A hospital viewing cart has a painted, thin-walled plastic top. Its front corners are struck by bed rails and other things that reach over the cart's wider base, so each gets a guard. This one is for the right front corner.

- The top is 69 mm high here. From its lower rim, the front face leans back 14 mm and the side face leans in 22 mm by the crown.
- All its upright and upper edges are rounded to 10 mm.
- The guard must follow these faces closely, leave the flat crown free, as papers and instruments pass over it into the top's sunken tray, and not reach below the top's lower rim, where the steel body begins.
- It should stand out no more than 4 mm, so that it doesn't catch on things itself.
- The top must not be drilled, as spills would get in.
- 120 a year, cleaned with disinfectant.

Two leaning faces and a rounded edge meet at this corner, so sheet metal would need forming tools for a very small part. Sintered PA12 copies the shape without a tool, is tough enough for knocks, and takes paint.

The guard is a shell 2.1 mm thick that follows the top's outside at a distance of 0.1 mm, which is room for the adhesive. It stands out 2.2 mm in all. With no screws, the top stays closed.

It starts at the lower rim and rises 65 mm, ending 4 mm under the crown. That takes it onto the rounded upper edge, where a bed rail would strike, but leaves the flat surface free. It runs 65 mm back along the side. On the front it covers about 32 mm all the way up, because its inner edge leans with the side face.

The part in build123d (millimetres):

```python
"""Right cart corner, as seen from the cart's front, which faces -y. The origin lies on the floor under the middle of the top, whose lower rim is at z = 1016."""

import math
from build123d import *

SKIRT = 12
CART_HALF = 241
CART_DEPTH = 430
CART_Z = (224, 1016)
CART_TOP = 1085
Y = Vector(0, 1, 0)
ADD, CUT, KEEP = Mode.ADD, Mode.SUBTRACT, Mode.INTERSECT


def level(z):
    return Plane.XY.offset(z)


def side(y):
    """Sketch in x and z."""
    return Plane.XZ.offset(-y)


def outline(plane, corners):
    """A sketch through corners (u, v), or (u, v, radius) where they are rounded."""
    with BuildSketch(plane) as sketch:
        Polygon(*(c[:2] for c in corners), align=None)
        for u, v, radius in (c for c in corners if len(c) == 3 and c[2]):
            fillet(sketch.vertices().sort_by_distance((u, v, 0))[0], radius)
    return sketch.sketch


def pad(sketch, way, mode=ADD):
    extrude(sketch, amount=way.length, dir=way, mode=mode)


def sloped(rim, foot, crown, depth, radius, inset=0):
    """A block with four flat walls, from a rectangle (u0, u1, half width) at the rim to one at the crown, and rounded edges. It runs on below the rim; a negative inset moves its walls and crown outward."""
    low, high = -SKIRT - inset, depth - inset
    under, over = ([a + (b - a) * z / depth + way * inset * math.hypot(1, (b - a) / depth) for a, b, way in zip(foot, crown, (1, -1, -1))] for z in (low, high))
    with BuildPart() as form:
        pad(outline(Plane(rim.origin - rim.y_dir * under[2], x_dir=rim.x_dir, z_dir=-rim.y_dir),
                    [(under[0], low), (under[1], low), (over[1], high), (over[0], high)]), rim.y_dir * 2 * under[2])
        pad(outline(Plane(rim.origin + rim.x_dir * under[0], x_dir=rim.y_dir, z_dir=rim.x_dir),
                    [(-under[2], low), (under[2], low), (over[2], high), (-over[2], high)]), rim.x_dir * (under[1] - under[0]), KEEP)
        fillet(form.edges() - form.faces().sort_by(Axis(rim.origin, rim.z_dir))[0].edges(), radius - inset)
    return form.part


CART_TOP_RIM = level(CART_Z[1])


def cart_top_outside(inset):
    return sloped(CART_TOP_RIM, (-CART_HALF, CART_HALF, CART_DEPTH / 2 + 10), (22 - CART_HALF, CART_HALF - 22, CART_DEPTH / 2 - 4), CART_TOP - CART_Z[1], 10, inset)


with BuildPart() as guard:
    add(cart_top_outside(-2.2))
    add(cart_top_outside(-0.1), mode=CUT)
    front = -CART_DEPTH / 2 - 10
    pad(outline(side(front - 5), [(CART_HALF - 32, CART_Z[1]), (CART_HALF + 5, CART_Z[1]), (CART_HALF + 5, CART_TOP - 4), (CART_HALF - 52, CART_TOP - 4)]), Y * 70, KEEP)

result = guard.part
```
